The front hand steadies a scraper plane and presses it down with up to 100 N on this grip. It sits on a flat floor over an upright spigot 12 mm across and 8.5 mm high. From the spigot's top a 5.4 mm threaded rod rises another 26.5 mm, and a slotted nut 11 mm across and 22 mm long pulls the grip down. Walls stand 29 mm to either side at floor level. It is used indoors with bare hands, and 2,000 are made each year.

A round grip on one axis is a turning job. I use rosewood with the grain along the axis, varnished against sweat.

The palm presses on a low mushroom, 44.6 mm across and 49 mm high, with a domed top. Below it the neck draws in to 22 mm for the fingers, and the foot spreads to 30 mm for a steady seat well inside the walls. The coves are wide enough for a round tool.

The neck is the thin place, as the spigot's recess reaches up to it. That recess is 12.2 mm across and 10 mm deep: it centres the knob with 0.2 mm of play, clears the spigot's top by 1.5 mm so that the foot bears on the floor, and leaves 5 mm of wood round it. The counterbore's floor is 27 mm up, so the rod enters the nut by 8 mm and the nut's head ends level with the top.

The part in OpenSCAD (millimetres):

```openscad
// Knob.

$fn = 96;

BOSS_D = 12;
BOSS_HEIGHT = 8.5;
KNOB_HEIGHT = 49;
KNOB_FOOT_ROUND = 1.5;
KNOB_LINE = [[15.2, 0], [15.2, 3.5], [7.5, 11], [22.3, 27], [22.3, 43], [10, KNOB_HEIGHT], [0, KNOB_HEIGHT]];
KNOB_RADII = [4, 9, 22, 11.5, 24];
BORE_D = 6.5;
WOOD_PLAY = 0.2;
COUNTERBORE_D = 11.2;
BARREL_LENGTH = 22;
RECESS_DEPTH = BOSS_HEIGHT + 1.5;

ARC_STEPS = 24;
eps = 0.01;

function unit(v) = v / norm(v);

// Arc of radius r that rounds the corner b between a and c.
function fillet(a, b, c, r) =
    let (
        u = unit(a - b),
        v = unit(c - b),
        half = acos(u * v) / 2,
        centre = b + unit(u + v) * r / sin(half),
        start = b + u * r / tan(half) - centre,
        from = atan2(start.y, start.x),
        sweep = sign(cross(v, u)) * (180 - 2 * half)
    )
    [for (i = [0 : ARC_STEPS])
        let (angle = from + sweep * i / ARC_STEPS)
        centre + r * [cos(angle), sin(angle)]];

// Bore for the stud and counterbore for the barrel nut.
module stud_bore(height) {
    translate([0, 0, -eps])
        cylinder(d = BORE_D, h = height + eps);
    translate([0, 0, height - BARREL_LENGTH])
        cylinder(d = COUNTERBORE_D, h = 2 * BARREL_LENGTH);
}

module profile() {
    line = concat([[0, 0]], KNOB_LINE);
    radii = concat([KNOB_FOOT_ROUND], KNOB_RADII);
    rounded = [
        for (i = [0 : len(radii) - 1])
            each fillet(line[i], line[i + 1], line[i + 2], radii[i])
    ];
    polygon(concat([[0, 0]], rounded, [[0, KNOB_HEIGHT]]));
}

module knob() {
    difference() {
        rotate_extrude()
            profile();
        stud_bore(KNOB_HEIGHT);
        translate([0, 0, -eps])
            cylinder(d = BOSS_D + WOOD_PLAY, h = RECESS_DEPTH + eps);
    }
}

knob();
```
